A safety scanner sits in the left front corner of a driverless tug and stands out past the front face. This cover shields it from above its beam. Positions: x from the centre line (left negative), y back from the front face, z up from the floor.

- Scanner: 96 mm in diameter, centred at x −272, y 8; top at z 284.
- The beam, z 170 to 185, must stay open. The status panel, z 204 to 235, must be seen from front and left.
- The left side panel lies with its outer face at x −328 and starts at y 55.5. The lower front panel starts at x −214.5; the upper one starts at z 488.5.
- A folded sheet, welded in, closes the front: upright at y 0 from z 487.5 down to z 351, then sloping to y −46, z 287.
- Fixings: an M6 thread in a post at y 24, z 474; an M5 screw from the right at y 16, z 290.
- Knocks and splashes only. 120 a year.

The cover needs a side, a face and an inner cheek around the scanner. One 3 mm S235 blank, laser-cut and folded twice, gives all three without a weld at the corners.

The face stands at y −48, so its inside is 5 mm from the scanner; side and cheek keep the same gap. All three start at z 185, the beam's upper edge. The face ends at z 285, and the side and cheek are cut to the slope of the closing sheet. The side then runs on up to z 487.5 and completes the tug's flank, with a 1 mm seam to the side panel.

One window, z 204 to 235, runs round the front left bend, so the status panel shows from both directions. It is cut in the flat, so the bend needs care there.

A 6.6 mm hole takes the M6 screw. The cheek has a 6.4 mm hole for an M5 clinch nut, because 3 mm sheet is too thin for a good thread.

CAD program (build123d, mm):

```python
"""Hood. The scanner's hood above the slot: side, face and cheek in one piece."""

import math
from build123d import *

HALF = 330
PANEL, SKIN, GAP = 3, 2, 1                  # yellow panels, black covers, seams
SIDE = HALF - SKIN                          # outer face of a side panel
SEAM_LEFT_Z = 488
HOOD_X = -216
HOOD_OUT = 48
HOOD_BACK = 55
HOOD_KNEE_Z = 351
HOOD_BROW_Z = 285
SCAN_Z = (170, 185)
WINDOW_Z, WINDOW_X, WINDOW_Y = (204, 235), -278, 34
SIDE_SCREW_Y = (24, 394)
SIDE_SCREW_Z = (140, 474)
CLINCH_HOLE = 6.4
HOOD_STAY_AT = (16, 290)
CLEAR = {3: 3.4, 4: 4.5, 5: 5.5, 6: 6.6, 8: 9, 10: 11, 12: 13.5}
ON = (Align.CENTER, Align.CENTER, Align.MIN)
CUT = Mode.SUBTRACT


def outline(*corners):
    """A face through corners (x, y), or (x, y, radius) where the corner is rounded."""
    points, spans = [Vector(c[0], c[1]) for c in corners], []
    for k, (c, p) in enumerate(zip(corners, points)):
        a, b = (points[k - 1] - p).normalized(), (points[(k + 1) % len(points)] - p).normalized()
        r, half = c[2] if len(c) > 2 else 0, math.radians(a.get_angle(b)) / 2
        spans.append((p + a * (r / math.tan(half)), p + (a + b).normalized() * (r / math.sin(half) - r), p + b * (r / math.tan(half))) if r else (p,))
    edges = []
    for span, following in zip(spans, spans[1:] + spans[:1]):
        if len(span) == 3:
            edges.append(Edge.make_three_point_arc(*span))
        if (following[0] - span[-1]).length > 1e-6:
            edges.append(Edge.make_line(span[-1], following[0]))
    face = Face(Wire(edges))
    return face if face.normal_at().Z > 0 else -face


def window(x0, x1, y0, y1, r=0):
    return outline((x0, y0, r), (x1, y0, r), (x1, y1, r), (x0, y1, r))


def folded(line, t, r):
    """The section of a folded sheet: one face follows line, the metal lies to its left, r is the inside radius."""
    points = [Vector(*p) for p in line]
    ways = [(b - a).normalized() for a, b in zip(points, points[1:])]
    near, far = [], []
    for p, a, b in zip(points, ways[:1] + ways, ways + ways[-1:]):
        turn = a.cross(b).Z
        q = p + Vector(-a.Y - b.Y, a.X + b.X) * (t / (1 + a.dot(b)))
        radii = (0, 0) if abs(turn) < 1e-9 else (r + t, r) if turn > 0 else (r, r + t)
        near.append((p.X, p.Y, radii[0]))
        far.append((q.X, q.Y, radii[1]))
    return outline(*near, *far[::-1])


def block(x0, x1, y0, y1, z0, z1, mode=Mode.ADD):
    """A box between limits, in the part that is being built."""
    with Locations((min(x0, x1), min(y0, y1), min(z0, z1))):
        Box(abs(x1 - x0), abs(y1 - y0), abs(z1 - z0), align=Align.MIN, mode=mode)


def pegs(d, length, places, mode=Mode.ADD):
    """Cylinders that rise from places, in the part that is being built."""
    with Locations(*places):
        Cylinder(d / 2, length, align=ON, mode=mode)


LEFT = (-1, 0, 0)
RIGHT = (1, 0, 0)
AFT = (0, 1, 0)
UP = (0, 0, 1)


def at(point, way=UP):
    """A place at point whose z axis points along way."""
    return Location(Plane(point, x_dir=AFT if abs(way[0]) > 0.9 else RIGHT, z_dir=way))


def hood_section(cheek):
    return folded([(-SIDE, HOOD_BACK - GAP / 2), (-SIDE, -HOOD_OUT), (HOOD_X, -HOOD_OUT), (HOOD_X, cheek)], PANEL, PANEL)


top = SEAM_LEFT_Z - GAP / 2
toe = HOOD_BROW_Z + 2 * PANEL * (HOOD_KNEE_Z - HOOD_BROW_Z) / HOOD_OUT
with BuildPart() as hood:
    extrude(hood_section(HOOD_STAY_AT[0] + 10), top)
    with BuildSketch(Plane.YZ):
        add(outline((-HOOD_OUT, SCAN_Z[1]), (HOOD_BACK, SCAN_Z[1]), (HOOD_BACK, top), (0, top), (0, HOOD_KNEE_Z), (2 * PANEL - HOOD_OUT, toe),
                    (2 * PANEL - HOOD_OUT, HOOD_BROW_Z), (-HOOD_OUT, HOOD_BROW_Z)))
    extrude(amount=-HALF, mode=Mode.INTERSECT)
    block(HOOD_X - PANEL, HOOD_X, -1, HOOD_BACK, HOOD_KNEE_Z - 8, top, CUT)
    with BuildSketch(Plane.XZ.offset(-WINDOW_Y)):
        add(window(-HALF - 10, WINDOW_X, *WINDOW_Z, 3))
    extrude(amount=WINDOW_Y + HOOD_OUT, mode=CUT)
    pegs(CLEAR[6], PANEL, [at((-SIDE, SIDE_SCREW_Y[0], SIDE_SCREW_Z[1]), RIGHT)], CUT)
    pegs(CLINCH_HOLE, PANEL, [at((HOOD_X, *HOOD_STAY_AT), LEFT)], CUT)

result = hood.part
```
